- The shut-off element of a quarter-turn vacuum valve. Each product has two such valves, so 40,000 are needed a year.
- Datum: the ball's centre. It floats in a 15 mm wide chamber between two PTFE seats shaped for a 14 mm sphere. Each has a 7.5 mm bore and a front face 5.2 mm from the centre.
- A stem turns it from above, square to the flow. The stem's tang is 2.5 mm thick and 6 mm wide, and reaches down to 5 mm from the centre. When the valve is open, the tang's width lies across the flow.
- Turning takes about 0.7 N m.
- When shut, 1 bar pushes the ball along the flow with up to 11 N. It must be free to move onto the far seat.
- When open, it passes 150 l/min through a 7 mm passage.
- It meets air and resin vapour at -20 to +60 °C.

The seal depends on a round, smooth surface sliding on PTFE. C360 brass turns quickly, and the sphere is finished in one pass, then polished and given 5 µm of chrome as a hard skin for the seats to rub on.

The 7 mm bore matches the passage, so the open valve adds no step that narrows the flow. The ends are cut flat, 12 mm apart. Each flat is 7.2 mm across, inside the seat's 7.5 mm bore, so in the open valve its edge stays off the PTFE.

The slot is 2.6 mm wide, 0.1 mm more than the tang, and open at both ends, so a cutter passes straight through. It runs across the bore. With the valve shut it therefore lies along the flow, and the ball can slide on the tang toward the far seat.

Its floor is 4.8 mm from the centre. The seat touches the ball out to 4.69 mm from the flow axis, so a slot 0.2 mm deeper would cut into the sealing band. The floor also leaves 1.3 mm of brass over the bore.

The model, in CadQuery:

```python
"""Ball."""

import cadquery as cq

BORE = 7
CHAMBER_D = 15
BALL_D, BALL_X, SLOT_W, SLOT_Y = 14, 6, 2.6, 4.8

bore = cq.Workplane("YZ").circle(BORE / 2).extrude(BALL_D / 2, both=True)
slot = cq.Workplane("XY").box(SLOT_W, BALL_D, BALL_D).translate((0, SLOT_Y + BALL_D / 2, 0))

ball = (
    cq.Workplane("XY")
    .sphere(BALL_D / 2)
    .rotate((0, 0, 0), (0, 1, 0), 90)
    .intersect(cq.Workplane("XY").box(2 * BALL_X, CHAMBER_D, CHAMBER_D))
    .cut(bore)
    .cut(slot)
)

result = ball
```
